This is one half of a toy gearbox whose gears should stay visible. Places are from the output axis, depths from the joint. The output hub, 4.1 mm across, ends 5.8 mm deep and loads its bearing with up to 12 N. A 2.2 mm square shaft runs through it and out of the case. Two steel pins, 1.2 by 12 mm and centred on the joint, stand 10.75 and 20.55 mm toward the motor; their gears' hubs end 4.2 and 4.5 mm deep. The farther one, a crown gear of 8.05 mm radius, has its back 3.9 mm deep and is pushed over by its mesh on the motor side. The motor's face is at 31 mm; the motor is 20.1 mm high, 15.1 mm over the flats and 25 mm long, with a 6.15 mm boss. The other half brings two 2 mm dowels and two 2.2 mm screws that reach 4.9 mm deep. One screw sits 27.8 mm toward the motor and 7.4 mm down, the other 10 mm away from the motor and 7.4 mm up; the dowels have the other two corners. The toy's tray lies on top of the case. Two of its lugs, 5 mm wide across the joint and 1.2 mm thick, reach 1.2 mm down into the top wall, 2.7 and 21.3 mm toward the motor, and a rib stands 6.8 mm deep beside the top edge. An 8 mm wide strap, 21 mm toward the motor, holds the case up against the tray and leaves 10 mm of depth there. Room: 10.6 mm up and down and 14 mm deep at the gears, 11.3 and 11 mm at the motor. 100,000 a year.

Visible gears mean clear ABS, moulded with the parting at the joint. The opening in the top wall shows nothing, since the tray covers it; it takes the tray's two lugs, with 0.1 mm to spare at each end and side. Walls are 1.3 mm, and 1.05 mm at the motor's sleeve and behind it.

The output hub runs in a 4.2 mm bore, 0.1 mm of play, with a floor that takes its thrust. The pins sit in blind 1.2 mm bores, 1.8 and 1.6 mm long; the bosses around them end just short of the gear hubs and serve as thrust faces. Because the mesh tips the crown gear, a small rib stands 0.15 mm behind its rim, right at the mesh. The front corner posts are cut back to clear that rim.

A sleeve wraps the first 15 mm of the motor, a hole centres its boss, and a lip at the far end reaches 1.8 mm over the end cap, so the motor can't slide back. Screw pilots are 1.7 mm and 5.6 mm deep, leaving space under the screw's tip. The tray and the strap hold the case, so it has no slotted ear at the bottom: nothing in the toy would use one, and its slot alone would cost the mould a slide. Without it the mould needs none.

The model, in CadQuery:

```python
"""Right case. Carries the screws' bosses, the rest behind the crown's mesh and the wall whose lip catches the motor's end cap.

The origin is on the output axis at the joint; the motor is in front, toward -X, and +Y is up.
The half is built toward +Z, the left side, and mirrored at the end, so its depth runs toward -Z."""

import math
import cadquery as cq

DEEP_DRAFT = 0.6
LAND = 2.8  # the straight part of a bore that grips
PLAY = 0.25  # in moulded pivots, across and along
LEAD = 0.3  # lead-in chamfers
SECOND_MODULE, SECOND_STAGE = 0.4, (8, 41)
THIRD_MODULE, THIRD_STAGE = 0.5, (8, 35)  # with the output shaft held fast, a tooth bears 11 N, 26 MPa at its root
DOUBLE_X = -THIRD_MODULE * sum(THIRD_STAGE) / 2
CROWN_X = DOUBLE_X - SECOND_MODULE * sum(SECOND_STAGE) / 2
CROWN_R = (6.85, 8)  # inner and outer end of the crown's teeth
CROWN_HUB_END = -4.5
CROWN_DISC = (-3.9, -2.85)
DOUBLE_HUB_END = -4.2
OUTPUT_WHEEL = (0.6, 4.3)
OUTPUT_HUB_D = 4.1
OUTPUT_HUB_END = 5.8
AXLE_D, AXLE_L = 1.2, 12
HUB_PLAY = 0.1
END_PLAY = 0.1
CROWN_BACK_PLAY, CROWN_REST, CROWN_REST_GAP = 0.05, (2.4, 1), 0.15  # the mesh presses the crown on its boss; a rib behind the mesh stops it tipping
MOTOR_X = -31
MOTOR_D = 20.1
MOTOR_FLATS = 15.1
MOTOR_L = 25
MOTOR_BOSS = (6.15, 1.7)
CASE_TAIL, CASE_H, CASE_HALF, CASE_WALL, CASE_R = 13.2, 21.2, 6.7, 1.3, 2.6
CASE_INSIDE, CASE_EDGE_R = CASE_HALF - CASE_WALL, 0.6
CASE_WINDOW = (-22, -2, 2.6)  # from, to, half width
MOTOR_SLEEVE_L, MOTOR_SLEEVE_WALL, MOTOR_PLAY = 15, 1.05, 0.1
BACK_WALL_H, BACK_LIP_W = 13.6, 1.9
SCREWS_AT, DOWELS_AT = ((-27.8, -7.4), (10, 7.4)), ((-27.8, 7.4), (10, -7.4))
SCREW_L = 6.5
SCREW_SEAT = 1.6
SCREW_PILOT_D = 1.75
CORNER_POST_D = 4.8
DOWEL_D = 2
BEARING_BOSS_D, SHAFT_BOSS_END, SHAFT_HOLE_D = 6.8, 8, 3.2
BEARING_FACE = OUTPUT_WHEEL[1] + END_PLAY
AXLE_BOSS_D, AXLE_FLOOR = 3.6, (AXLE_L + PLAY) / 2


def post(diameter, height):
    """Stands on z = 0 and narrows toward its top."""
    return cq.Workplane("XY").circle(diameter / 2).extrude(height, taper=DEEP_DRAFT)


def bore_steps(depth, land):
    """Distance from the floor and growth of the radius: a straight land, then draft, then the lead-in."""
    flare = max(depth - LEAD - land, 0)
    grow = flare * math.tan(math.radians(DEEP_DRAFT))
    return [(0, 0), *([(land, 0)] if flare and land else []), (depth - LEAD, grow), (depth, grow + LEAD)]


def socket(diameter, depth, land=LAND):
    """A blind bore with its floor on z = 0 and its mouth above."""
    profile = [(0, 0), *[(diameter / 2 + grow, z) for z, grow in bore_steps(depth, land)], (0, depth)]
    return cq.Workplane("XZ").polyline(profile).close().revolve(360, (0, 0, 0), (0, 1, 0))


def inward(tool, x, y, z):
    """Turns a post or socket toward the joint, with its foot or floor at the given place."""
    return tool.rotate((0, 0, 0), (1, 0, 0), 180).translate((x, y, z))


def case_block(height, inset=0.0):
    outline = (
        cq.Sketch()
        .rect(CASE_TAIL - MOTOR_X - 2 * inset, CASE_H - 2 * inset)
        .vertices(">X")
        .fillet(CASE_R - inset)
        .reset()
    )
    return (
        cq.Workplane("XY", origin=((MOTOR_X + CASE_TAIL) / 2, 0, 0))
        .placeSketch(outline)
        .extrude(height, taper=DEEP_DRAFT)
    )


CASE_SIDE = MOTOR_FLATS / 2 + MOTOR_PLAY + MOTOR_SLEEVE_WALL  # outside of the motor's sleeve


def motor_wrap(grow, front, back):
    """The motor's section, grown, on the left side of the joint; its ends lean in for draft."""
    barrel = (
        cq.Workplane("YZ", origin=(MOTOR_X + front, 0, 0))
        .circle(MOTOR_D / 2 + grow)
        .extrude(-front - back)
    )
    return (
        cq.Workplane("XY", origin=(MOTOR_X + (front - back) / 2, 0, 0))
        .rect(front + back, 2 * MOTOR_D)
        .extrude(MOTOR_FLATS / 2 + grow, taper=DEEP_DRAFT)
        .intersect(barrel)
    )


def case_shell(screw_post_d, hub_floor, double_face, crown_face):
    """What both halves share, as it stands on the left side of the joint z = 0; the middle gears turn against the two faces."""
    room = case_block(CASE_INSIDE, CASE_WALL).faces(">Z").edges().fillet(CASE_EDGE_R)
    motor_boss = (
        cq.Workplane("YZ", origin=(MOTOR_X, 0, 0))
        .circle((MOTOR_BOSS[0] + MOTOR_PLAY) / 2)
        .extrude(2 * CASE_WALL, both=True)
    )
    window = cq.Workplane("XY", origin=(sum(CASE_WINDOW[:2]) / 2, CASE_H / 2, 0)).box(
        CASE_WINDOW[1] - CASE_WINDOW[0], 3 * CASE_WALL, 2 * CASE_WINDOW[2]
    )
    shell = (
        case_block(CASE_HALF)
        .faces(">Z").edges("not <X").fillet(CASE_EDGE_R + 0.4)
        .union(motor_wrap(MOTOR_PLAY + MOTOR_SLEEVE_WALL, CASE_WALL, MOTOR_SLEEVE_L))
        .cut(motor_wrap(MOTOR_PLAY, 0.08, MOTOR_L))
        .cut(room)
        .cut(motor_boss)
        .cut(window)
    )
    # bearing of the output gear's hub, and the shaft's way out
    shell = (
        shell.union(inward(post(BEARING_BOSS_D, CASE_INSIDE - BEARING_FACE), 0, 0, CASE_INSIDE))
        .cut(inward(socket(OUTPUT_HUB_D + HUB_PLAY, hub_floor - BEARING_FACE), 0, 0, hub_floor))
        .union(post(BEARING_BOSS_D - 1, SHAFT_BOSS_END - CASE_HALF).translate((0, 0, CASE_HALF)))
        .cut(cq.Workplane("XY").circle(SHAFT_HOLE_D / 2).extrude(2 * CASE_HALF))
    )
    # blind seats of the two axles
    for x, face in ((DOUBLE_X, double_face), (CROWN_X, crown_face)):
        shell = (
            shell.union(post(AXLE_BOSS_D, AXLE_FLOOR + CASE_WALL - CASE_HALF).translate((x, 0, CASE_HALF)))
            .union(inward(post(AXLE_BOSS_D, CASE_INSIDE - face), x, 0, CASE_INSIDE))
            .cut(inward(socket(AXLE_D, AXLE_FLOOR - face), x, 0, AXLE_FLOOR))
        )
    # posts in the corners
    for places, diameter in ((SCREWS_AT, screw_post_d), (DOWELS_AT, CORNER_POST_D)):
        for x, y in places:
            shell = shell.union(inward(post(diameter, CASE_INSIDE), x, y, CASE_INSIDE))
    return shell


back, pilot = MOTOR_X - MOTOR_L - MOTOR_PLAY, SCREW_L - SCREW_SEAT + 0.7
case = case_shell(CORNER_POST_D, OUTPUT_HUB_END + END_PLAY, END_PLAY - DOUBLE_HUB_END, CROWN_BACK_PLAY - CROWN_HUB_END)
# the front posts give way to the crown's rim
case = case.cut(post(2 * (CROWN_R[1] + 0.35), PLAY - CROWN_DISC[0]).translate((CROWN_X, 0, 0)))
case = case.union(
    cq.Workplane("XY", origin=(MOTOR_X + CASE_WALL, 0, CROWN_REST_GAP - CROWN_DISC[0]))
    .box(*CROWN_REST, CASE_INSIDE + CROWN_DISC[0], centered=(False, True, False))
)
for places, diameter, depth in ((SCREWS_AT, SCREW_PILOT_D, pilot), (DOWELS_AT, DOWEL_D, CASE_INSIDE)):
    for x, y in places:
        case = case.cut(inward(socket(diameter - 0.05, depth, 0), x, y, depth))
case = case.union(
    cq.Workplane("XY", origin=(back, 0, CASE_SIDE - MOTOR_SLEEVE_WALL))
    .box(MOTOR_L - MOTOR_SLEEVE_L + 0.5, BACK_WALL_H, MOTOR_SLEEVE_WALL, centered=(False, True, False))
).union(
    cq.Workplane("XY", origin=(back - CASE_WALL, 0, CASE_SIDE - MOTOR_SLEEVE_WALL - BACK_LIP_W))
    .box(CASE_WALL, BACK_WALL_H, MOTOR_SLEEVE_WALL + BACK_LIP_W, centered=(False, True, False))
)

result = case.mirror("XY")
```
